Between the robot's last reducer and its gripper goes a flange; please design it. Datum is the tool face, looking down, with the turning axis as centre. The reducer's output face is 28 mm above.

Reducer side: a recess 62 mm across and 5 deep, six M10 threads on a 135 circle, a 10 mm reamed hole 67.5 mm from the axis, midway between two threads, for clocking, and a grease passage 42 mm from the axis, 60° anticlockwise from that hole as seen from above, which needs a way out to the side, closed by an M8 screw. The reducer's housing, which doesn't turn with the flange, is 190 across and starts 4 mm above the output face. For the gauge that sets the axis's zero, the rim needs a 6 mm reamed hole, 19 mm above the tool face and 90° anticlockwise from the clocking hole.

Gripper side: a 55 mm pilot 6 mm long, six M10 screws on a 92 circle and a sliding hole for a 10 mm dowel, which is pressed into the flange 46 mm from the axis, midway between two screws and on the same side as the clocking hole. The load is 130 kg, with up to 930 N m about the axis. 300 a year.

Threads that see grippers come and go should be in steel, so the flange is C45, turned to 170 mm across and 28 mm thick. A 62 mm spigot, 4 mm high, centres it on the reducer, and a 55 mm recess, 7 mm deep, centres the gripper.

Torque goes through friction. On the smaller circle, six M10 at 40 kN each hold 6 × 40 × 0.12 × 46 = 1,325 N m, above the 930. The reducer's screws are sunk 12 mm, so their heads stay below the tool face.

A pilot and a round pin 67.5 mm apart would fight over that distance. The flange therefore has a 6 mm reamed hole for the shank of a diamond pin, which clocks it and leaves the distance free. The grease passage meets a radial hole between two screws, with an M8 thread at the rim.

The part in CadQuery (millimetres):

```python
"""Tool flange."""

import math
import cadquery as cq

SLIP = 0.04  # off the shaft, where it is pushed in by hand
TIGHT = 0.02  # seats of bearings (m5 and N7) and of dowels; a ring that floats has as much play
ZERO_D = 6  # each axis has a pair of reamed holes, which take a pin or a gauge at its zero, to set the encoder again
GREASE_WAY = 8  # through the carriers of axes 1 and 4, so that new grease crosses the reducer


def polar(r, angle):
    return r * math.cos(math.radians(angle)), r * math.sin(math.radians(angle))


def drill(*steps):
    """A stepped drill of (d, depth), with its point, down from the origin."""
    side, top = [(0, 1)], 1
    for d, depth in steps:
        side += [(d / 2, top), (d / 2, -depth)]
        top = -depth
    side.append((0, top - d / 2 * math.tan(math.radians(31))))
    return cq.Workplane("XZ").polyline(side).close().revolve(360, (0, 0, 0), (0, 1, 0))


def drilled(places, *steps):
    tool = drill(*steps).val()
    return places.eachpoint(lambda loc: tool.moved(loc), useLocalCoordinates=True)


RV4_PILOT = (62, 5)
RV4_BOLTS = (135, 6, 10, 30)
RV4_GREASE_WAY, RV4_DOWEL = polar(42, 60), (67.5, 0)
DIAMOND_SHANK = (6, 9)

TOOL_BOLTS, TOOL_PILOT, TOOL_DOWEL = (92, 6, 10, 30), 55, (46, 0)  # the tool face: six M10 on 92, a recess of 55 H7 and a hole into which a dowel of 10 is pressed
FLANGE_T = 28
PILOT_R = (RV4_PILOT[0] - SLIP) / 2
FLANGE_SECTION = [
    (TOOL_PILOT / 2, 1),
    (TOOL_PILOT / 2 + 1, 0),
    (84, 0),
    (85, 1),
    (85, FLANGE_T - 3),
    (84, FLANGE_T - 2),
    (74, FLANGE_T - 2),
    (74, FLANGE_T),
    (PILOT_R, FLANGE_T),
    (PILOT_R, FLANGE_T + 3),
    (PILOT_R - 1, FLANGE_T + 4),
    (15, FLANGE_T + 4),
    (15, 7),
    (TOOL_PILOT / 2, 7),
]

TOOL_FACE = cq.Plane((0, 0, 0), (1, 0, 0), (0, 0, -1))
CARRIER_FACE = cq.Plane((0, 0, FLANGE_T), (1, 0, 0), (0, 0, 1))
VENT4 = cq.Plane((*polar(85, 60), 17), (0, 0, 1), (*polar(1, 60), 0))  # the outlet, from the way in the carrier
ZERO = cq.Plane((0, 85, 19), (1, 0, 0), (0, 1, 0))

flange = cq.Workplane("XZ").polyline(FLANGE_SECTION).close().revolve(360, (0, 0, 0), (0, 1, 0))

# counterbored holes for the bolts into the carrier
pcd, count, _, phase = RV4_BOLTS
flange = (
    flange.copyWorkplane(cq.Workplane(TOOL_FACE))
    .polarArray(pcd / 2, phase, 360, count)
    .cboreHole(11, 18, 12)
)

# the tool face: M10 threads and the dowel
pcd, count, size, phase = TOOL_BOLTS
flange = flange.cut(
    drilled(cq.Workplane(TOOL_FACE).polarArray(pcd / 2, phase, 360, count), (size, 18), (8.5, 22.5))
)
flange = flange.cut(drilled(cq.Workplane(TOOL_FACE).pushPoints([TOOL_DOWEL]), (10 - TIGHT, 14)))

# the carrier face: the diamond pin and the grease way
flange = flange.cut(
    drilled(
        cq.Workplane(CARRIER_FACE).pushPoints([RV4_DOWEL]),
        (DIAMOND_SHANK[0] - TIGHT, DIAMOND_SHANK[1] + 2),
    )
)
flange = flange.cut(drilled(cq.Workplane(CARRIER_FACE).pushPoints([RV4_GREASE_WAY]), (GREASE_WAY, 12)))

# the rim: the M8 outlet and the zero hole
flange = flange.cut(drilled(cq.Workplane(VENT4).pushPoints([(0, 0)]), (8, 15), (6.8, 43)))
flange = flange.cut(drilled(cq.Workplane(ZERO).pushPoints([(0, 0)]), (ZERO_D, 8)))

result = flange
```
